- Holds a camera kit of about 0.6 kg beside a robot's tool flange. It goes on from the front, before the tool.
- Datum: the tool's mounting face and axis; "out" is toward the camera.
- Flange: a plain cylinder, 75 mm across, from 7 to 30 mm behind the face.
- Camera shelf: 38 mm wide, 103 to 111 mm out, its end 16.5 mm behind the face. It has M2.5 threads 107 mm out, at the middle and 16 mm to each side.
- Two braces, 6 mm thick, 16 mm to each side, end at the same depth, with M2.5 threads 83 and 95 mm out.
- A ring light, 72 mm across, is centred 148.5 mm out and passes the bracket's end.
- A cable tee with a 10 mm knurled nut lies 22 mm behind the face, 38.5 to 50 mm out. Fingers must turn it.
- Nothing may stand in front of the face.
- 1,000 a year.

The flange offers only a plain cylinder, so the bracket clamps round it. It is one 10 mm plate of 6061-T6, milled and anodised, and lies 6.5 to 16.5 mm behind the tool face.

The ring has a 4 mm wall, thin enough to close when an M4 screw pulls the two lugs together across a 5 mm slit. At 2 kN, a ring that closed evenly would hold 2π × 0.15 × 2 kN × 0.0375 m = 71 N m. The kit's weight asks for less than 1 N m.

The arm is 38 mm wide, like the shelf. Two windows, 22 mm wide, take weight out of its middle and leave 8 mm strips in line with the braces. Seven M2.5 screws are sunk 3.5 mm into the front.

The tee's nut would pass only 0.5 mm from the back. A relief 2.5 mm deep gives fingers 3 mm. The far end is cut to a 36.5 mm radius, 0.5 mm clear of the light.

The model, in build123d:

```python
"""Camera bracket."""

from build123d import *

CLEARANCE = {2: 2.4, 2.5: 2.9, 3: 3.4, 4: 4.5, 8: 9}
SLIP = 0.02


class SMALL:
    """A wrist joint of the robot. The bracket uses only r, which is the flange's radius too."""
    name = "Small"
    rated, peak, speed = 14, 34, 180
    # skin
    r, barrel_r, blend = 37.5, 38.3, 4
    front, seam, port, rim, top = -49, -55, 47.5, 29.5, 58
    arch_top, arch_foot, arch_half = -24, -44, 40
    cap_wall, crown, bead_r, bead, facet = 2.2, 3, 39.2, 5, 30.5
    post_r, post, post_angles = 30, 45, (60, 180, 300)
    # coupling
    m, recess, recess_r, bolt_r, bolt, twist, keyhole, disc_rim = 3, 5, 35.5, 31, 12, 11, 6.8, 6.5
    hub_ring, mid_ring, boss_r, pocket_draft, locator, locator_length = 11, 24, 3.1, 1.5, 2, 5
    face, floor = seam - recess, port - recess
    # strain wave gear, size 14
    gear_r, gear_screw_r, gear_angles, gear_screw = 35, 32, range(0, 360, 45), 25
    spline_r, spline_screw_r, spline_screws, spline_screw = 25, 22, 8, 16
    spline, race, brim, gear_back, web = -53, -46, -32, -29.5, -26.5
    race_r, cup_r = 27, 17.9
    cord, spline_ring, brim_ring = 1, 37, 57  # O-rings: cord and bores
    cam_back, cam_m, cam_screw, cam_screw_r, cam_screws, cam_r = -45, 2.5, 8, 8.5, 4, 12.5
    # motor and shaft
    stator_r, gap_r, stack, coil, slots = 25, 15, (-19, -3), 4, 12
    pilot_r, shaft_flange_r, shaft_flange, shaft_bore = 5.5, 12, 7, 9
    seal, front_bearing, rear_bearing = (20, 28, 4), (17, 26, 5), (15, 24, 5)
    tube_seal, tail_bearing, tail_flange = (8, 12, 3), (8, 12, 3.5), 13.6
    nose_r, wall = 16.5, 2.5
    bearing_hub_r, bearing_hub = 15, 2.5
    retainer, retainer_groove = (2.2, 1.15), (27.2, 1.3)  # the ring's wall and thickness; DIN 472 groove for a 26 bore
    carrier_r, carrier_front, seat, deck, flat = 34.8, 2, 4, 10, 27.5
    # brake, encoders and board
    brake_hub_r, set_screw, neck, star_root, star_r, pin_r = 11.5, 12.5, 20, 14, 22.5, 24.5
    nut_thread, nut_r = 18, 15
    disc, disc_free, disc_fitted, discs, shim = (31.7, 20.4, 0.4), 1.1, 0.6, 1, 0
    code_r, spacer_r, lead_r, board_r = 16, 26, 19, 33.5
    spacer_angles, lead_angle, service_angle = (32, 198, 328), 218, 160
    # wire tube
    tube, hub_r, hub_flange, hub_m, hub_screw, hub_screw_r = tail_bearing[0], 13.5, 1.5, 2, 4, 10


BRACKET_FRONT, BRACKET_THICK, BRACKET_WIDTH, CLAMP_R = -6.5, 10, 38, 41.5
BRACKET_BACK = BRACKET_FRONT - BRACKET_THICK
LUG_END, LUG_WIDTH, SLIT, PINCH_AT = -51, 28, 5, -45.5
BRACKET_WINDOWS, WINDOW_WIDTH, WINDOW_CORNER, BRACKET_HOLE = [(49, 78), (85, 103)], 22, 2.5, (43, 5)
RELIEF_END, RELIEF_WIDTH, RELIEF_DEPTH = (44.5, 9), 16, 2.5  # in the back, for the tee and the fingers on its nut
CAMERA_AXIS = 148.5
SHELF_UNDER = 103
SHELF_THICK = 8
SHELF_TOP = SHELF_UNDER + SHELF_THICK
BRACE_SIDE = 16
BRACE_SCREWS = (83, 95)
CAGE_R = 36


def frame(origin, x_dir, z_dir):
    return Plane(origin, x_dir=x_dir, z_dir=z_dir).location


BRACKET_SCREWS = [(x, side * BRACE_SIDE) for side in (1, -1) for x in BRACE_SCREWS] + [(SHELF_UNDER + SHELF_THICK / 2, y) for y in (BRACE_SIDE, 0, -BRACE_SIDE)]
KIT_SUNK = 3.5
PINCH = frame((PINCH_AT, LUG_WIDTH / 2, BRACKET_FRONT - BRACKET_THICK / 2), (1, 0, 0), (0, 1, 0))


def bracket_outline():
    with BuildSketch(Plane.XY.offset(BRACKET_BACK)) as sketch:
        Circle(CLAMP_R)
        Rectangle(SHELF_TOP + 5, BRACKET_WIDTH, align=(Align.MIN, Align.CENTER))
        Rectangle(-LUG_END, LUG_WIDTH, align=(Align.MAX, Align.CENTER))
        fillet(sketch.vertices().filter_by(lambda v: abs(v.X) < CLAMP_R), 4.5)
        with Locations((CAMERA_AXIS, 0)):
            Circle(CAGE_R + 0.5, mode=Mode.SUBTRACT)
    return sketch.sketch


def bracket_windows():
    with BuildSketch(Plane.XY.offset(BRACKET_BACK)) as sketch:
        for low, high in BRACKET_WINDOWS:
            with Locations(((low + high) / 2, 0)):
                RectangleRounded(high - low, WINDOW_WIDTH, WINDOW_CORNER)
    return sketch.sketch


with BuildPart() as bracket:
    extrude(bracket_outline(), amount=BRACKET_THICK)
    extrude(bracket_windows(), amount=BRACKET_THICK, mode=Mode.SUBTRACT)
    Hole(SMALL.r + SLIP)
    Box(-LUG_END, SLIT, 4 * BRACKET_THICK, align=(Align.MAX, Align.CENTER, Align.CENTER), mode=Mode.SUBTRACT)
    with Locations((BRACKET_HOLE[0], 0)):
        Hole(BRACKET_HOLE[1] / 2)
    with BuildSketch(Plane.XY.offset(BRACKET_BACK)):
        SlotCenterPoint((RELIEF_END[0], -BRACKET_WIDTH / 2), RELIEF_END, RELIEF_WIDTH)
    extrude(amount=RELIEF_DEPTH, mode=Mode.SUBTRACT)
    with Locations([(x, y, BRACKET_FRONT) for x, y in BRACKET_SCREWS]):
        CounterBoreHole(CLEARANCE[2.5] / 2, 4.7 / 2, KIT_SUNK)
    with Locations(PINCH):
        CounterBoreHole(CLEARANCE[4] / 2, 7.5 / 2, KIT_SUNK + 1, LUG_WIDTH / 2)
        Hole(4 / 2, LUG_WIDTH + 1)

result = bracket.part
```
